- A machine presses on this part to open a gripper, 300 N at most, 3.3 mm down.
- Heights are from the top of a collar that it clamps.
- Guide: a 10 mm plain bush from 3.5 to 9.5. The cover round it ends at 10.5.
- From below comes a mating rod: a 6.97 mm pilot 2 mm high, then an M6 stud 9 mm long. The joint is tightened to 2 N m from outside.
- On top the customer screws in an M8 striker, 8.5 mm of thread, and needs a way to hold the rod against his spanner.
- Nothing may stand higher than 30.
- It is visible and handled; indoor air, 1,000 pieces a year.

Shank and head are one piece of stainless 303. The M8 hole from above and the M6 hole from below end within 1 mm of each other, so the head has no room for a joint as well.

The shank is ground to 9.96 mm, with an undercut below the head for the wheel to run out. The head starts at 16.5 mm, 6 mm above the cover, and still has 2.7 mm left after the full stroke, so it never becomes the stop. A milled hexagon, 17 mm across flats and 13.5 mm high, takes a standard spanner both for the M6 joint and for holding against the striker.

At the bottom a 7 mm bore, 2.5 mm deep, centres the mating rod before the thread pulls up. The end ring between the chamfers has about 23 mm². The joint's 1.7 kN and the 300 N push together stay under 90 MPa there.

The model, in CadQuery:

```python
"""Push rod. Shank and hexagon head in one piece: the head has no room for a joint beside the striker's thread."""

import math
import cadquery as cq

PITCH = {2: 0.4, 2.5: 0.45, 3: 0.5, 4: 0.7, 5: 0.8, 6: 1.0, 8: 1.25}
TAP_DRILL = {2: 1.6, 2.5: 2.05, 3: 2.5, 4: 3.3, 5: 4.2, 6: 5.0, 8: 6.8}
DRILL_POINT = 118
TAP_ROOM = 2  # pitches of drilled hole under a blind thread
LEAD_IN = 0.3
RAIL_Z = 19.5
RAIL_H = 13
BODY_H = 60
SPIGOT_H = 1.5
BUSH_BORE = 10
ROD_D = BUSH_BORE - 0.04
HEX_AF = 17
HEX_H = 13.5
HEX_Z = 107.5
HEX_BEVEL = 30
HEX_CROWN_D = 16.5
HEX_THREAD = 8  # M8 to ISO 261, for a striker
HEX_THREAD_DEPTH = 8.5
UNDERCUT_D, UNDERCUT_W = 9.6, 0.8  # run-out for the grinding wheel under the head
ROD_THREAD = 6
ROD_THREAD_DEPTH = 12.5
PILOT_BORE = 7
PILOT_DEPTH = 2.5
BODY_Z = RAIL_Z + RAIL_H
COVER_Z = BODY_Z + BODY_H
PUSH_ROD_Z = COVER_Z - SPIGOT_H
PUSH_ROD_L = HEX_Z - PUSH_ROD_Z


def turned(*points):
    """A solid of revolution about Z, from the corners (diameter, z) of its half section."""
    return (
        cq.Workplane("XZ")
        .polyline([(d / 2, z) for d, z in points])
        .close()
        .revolve(360, (0, 0), (0, 1))
    )


def point_length(d):
    return d / 2 / math.tan(math.radians(DRILL_POINT / 2))


def drill_depth(thread, depth):
    return depth + TAP_ROOM * PITCH[thread]


def tapped_hole(thread, depth):
    """A blind thread down from z = 0, with the tap drill's hole under it."""
    core, floor = TAP_DRILL[thread], drill_depth(thread, depth)
    return turned((0, 0), (thread, 0), (thread, -depth), (core, -depth), (core, -floor), (0, -floor - point_length(core)))


c, neck, top = LEAD_IN, PUSH_ROD_L - UNDERCUT_W, PUSH_ROD_L + HEX_H
shank = turned((0, PILOT_DEPTH), (PILOT_BORE, PILOT_DEPTH), (PILOT_BORE, c), (PILOT_BORE + 2 * c, 0), (ROD_D - 2 * c, 0),
               (ROD_D, c), (ROD_D, neck), (UNDERCUT_D, neck), (UNDERCUT_D, PUSH_ROD_L), (0, PUSH_ROD_L))
head = (
    cq.Workplane("XY", origin=(0, 0, PUSH_ROD_L))
    .polygon(6, HEX_AF / math.cos(math.pi / 6))
    .extrude(HEX_H)
)
drop = HEX_CROWN_D / 2 * math.tan(math.radians(HEX_BEVEL))
bevel = turned((HEX_CROWN_D, top), (2 * HEX_CROWN_D, top), (2 * HEX_CROWN_D, top - drop))

result = (
    shank.union(head)
    .cut(bevel)
    .faces(">Z")
    .workplane(origin=(0, 0, top))
    .cskHole(HEX_THREAD, HEX_THREAD + 2 * c, 90, depth=HEX_THREAD_DEPTH)
    .cut(tapped_hole(HEX_THREAD, HEX_THREAD_DEPTH).translate((0, 0, top)))
    .cut(tapped_hole(ROD_THREAD, ROD_THREAD_DEPTH).rotate((0, 0, 0), (1, 0, 0), 180))
)
```
